The two front casters of a robotic mower sit on a cross beam that rocks about a fore-and-aft axis, and this part hangs that axis under the mower's plastic nose. The axis lies 26 mm below the flat underside. On it sits a steel sleeve, 27.4 mm long, clamped endwise by an M6 bolt; the beam, 25 mm deep fore and aft and 20 mm high, turns on the sleeve by 6° each way. From the sleeve's middle, four bosses for 4.8 mm screws lie 34 mm ahead and 19 mm behind, 32 mm to either side. Going downhill the casters push up with 67 N, and when reversing they stand 134 mm ahead of the sleeve, which tips it with 9 N m. Mud and wet clippings collect here. One per mower, 3,000 a year.

Two lugs bent down from one plate give the sleeve both its ends, with no weld. I laser-cut it from 4 mm stainless 304, which needs no paint in the mud. The lugs stand 27.4 mm apart and are 22 mm wide, with 6.6 mm holes 26 mm below the plate's top. The inner bend radius is 4 mm.

The plate is 68 × 82 mm and spans all four screws. Reliefs 30 mm wide beside the lugs keep the bends from tearing into it, but they leave a neck 17.4 mm wide, and that is the weakest place. The 9 N m twists the neck on both sides with 4.5 N m each, which gives about 57 MPa of shear, roughly half of what the steel can take before it yields. This doesn't count the support of the nose above the plate. In the lugs themselves the stress is lower.

The part in CadQuery (millimetres):

```python
"""Pivot bracket. A plate with two lugs bent down; z = 0 is its upper face."""

import cadquery as cq

SIDES = (-1, 1)
CLEAR = {3: 3.4, 3.5: 4, 4: 4.5, 4.2: 4.8, 4.8: 5.5, 5: 5.5, 6: 6.6, 8: 8.5}
SHELF_Z = 152
BEAM_Z = 126
BRACKET_T, BRACKET_R, BRACKET_GAP, EYE_R, BRACKET_SCREW_X, BRACKET_SCREW_Y = 4, 4, 27.4, 11, (-34, 19), 32


def bracket_plate():
    """What stays flat, with the reliefs beside the lugs."""
    front, rear = BRACKET_SCREW_X
    return (
        cq.Workplane("XY")
        .moveTo((front + rear) / 2, 0)
        .rect(rear - front + 15, 2 * BRACKET_SCREW_Y + 18)
        .extrude(-BRACKET_T)
        .edges("|Z")
        .fillet(5)
        .pushPoints([(side * (BRACKET_GAP / 2 - BRACKET_R + 18), 0) for side in SIDES])
        .rect(38, 2 * (EYE_R + BRACKET_T))
        .cutBlind(-BRACKET_T)
        .pushPoints([(x, side * BRACKET_SCREW_Y) for x in BRACKET_SCREW_X for side in SIDES])
        .circle(CLEAR[4.8] / 2)
        .cutBlind(-BRACKET_T)
    )


half, drop, t, r = BRACKET_GAP / 2, SHELF_Z - BEAM_Z, BRACKET_T, BRACKET_R
lug = (
    cq.Workplane("XZ")
    .moveTo(half - r - 1, 0)
    .lineTo(half - r, 0)
    .tangentArcPoint((half + t, -r - t), relative=False)
    .lineTo(half + t, -drop - EYE_R)
    .lineTo(half, -drop - EYE_R)
    .lineTo(half, -r - t)
    .tangentArcPoint((half - r, -t), relative=False)
    .lineTo(half - r - 1, -t)
    .close()
    .extrude(EYE_R, both=True)
    .edges("|X")
    .edges("<Z")
    .fillet(EYE_R - 1)
)
lug = lug.cut(cq.Workplane("YZ").center(0, -drop).circle(CLEAR[6] / 2).extrude(30))

result = bracket_plate().union(lug).union(lug.mirror("YZ"))
```
